A welding robot stands on factory concrete. Its foot has too small a bolt pattern to anchor directly, so it needs a base that spreads the load and stays behind when the robot is exchanged.

Datum: the robot's vertical axis; x forward.
- Foot: 610 mm in x, 800 mm in y, with eight M20 bolts from above at x = ±205, y = ±300 and ±365.
- Floor: M20 anchors, fitted and tightened from above with the robot in place.
- Over the floor: a connector duct back to x = −435 between y = ±220, with hoses behind it; lifting brackets at |x| 314 to 384, |y| 225 to 445.
- Everything within 1.0 × 1.0 m.
- Overturning moment: up to 27 kN m in any direction.
- Wet, dusty floor.
- 400 a year.

A single slab of S235, 880 × 860 × 31.75 mm, flame cut, does this without welding. The foot's bolts screw straight into M20 threads tapped through its whole thickness.

Anchors can only go where a wrench reaches. Four sit at x = −430, outside the duct at |y| = 280 and 390. Four sit at x = 365, between the lifting brackets at |y| = 60 and 180. Sideways tipping loads them worst: 27 kN m × 0.82 m / 2.01 m² = 11 kN on the outermost, ignoring the robot's weight.

Tipping forward, the rear anchors pull 27 / 0.84 = 32 kN together, 225 mm from the foot's bolts. That is 7.2 kN m on the slab, or about 55 MPa across the bolt row.

A 2 mm chamfer cleans up the flame-cut top edge. Four 9 mm holes, hidden under the foot, hold the plate on the machine while it is drilled.

The part in CadQuery (millimetres):

```python
"""Floor plate."""

import cadquery as cq

CLEARANCE = {3: 3.2, 4: 4.5, 5: 5.5, 6: 6.6, 8: 9, 10: 11, 12: 13.5, 16: 17.5, 20: 22}


def grid(us, vs):
    return [(u, v) for u in us for v in vs]


ANCHOR_SPOTS = grid((-205, 205), (-365, -300, 300, 365))
FLOOR_SPOTS = grid((-430,), (-390, -280, 280, 390)) + grid((365,), (-180, -60, 60, 180))  # for M20 anchors in the concrete
FLOOR_T = 31.75
FLOOR_CHAMFER = 2  # cleans up the flame-cut edge
FLOOR_HOLES = grid((-240, 240), (-240, 240))  # under the foot; they bolt it to the machine

plate = (
    cq.Workplane("XY")
    .center((-470 + 410) / 2, 0)
    .rect(410 + 470, 2 * 430)
    .extrude(FLOOR_T)
    .edges("|Z")
    .fillet(15)
    .faces(">Z")
    .edges()
    .chamfer(FLOOR_CHAMFER)
)

result = (
    plate
    .faces(">Z").workplane(origin=(0, 0, 0))
    .pushPoints(ANCHOR_SPOTS).hole(20)
    .faces(">Z").workplane(origin=(0, 0, 0))
    .pushPoints(FLOOR_SPOTS).hole(CLEARANCE[20])
    .faces(">Z").workplane(origin=(0, 0, 0))
    .pushPoints(FLOOR_HOLES).hole(CLEARANCE[8])
)
```
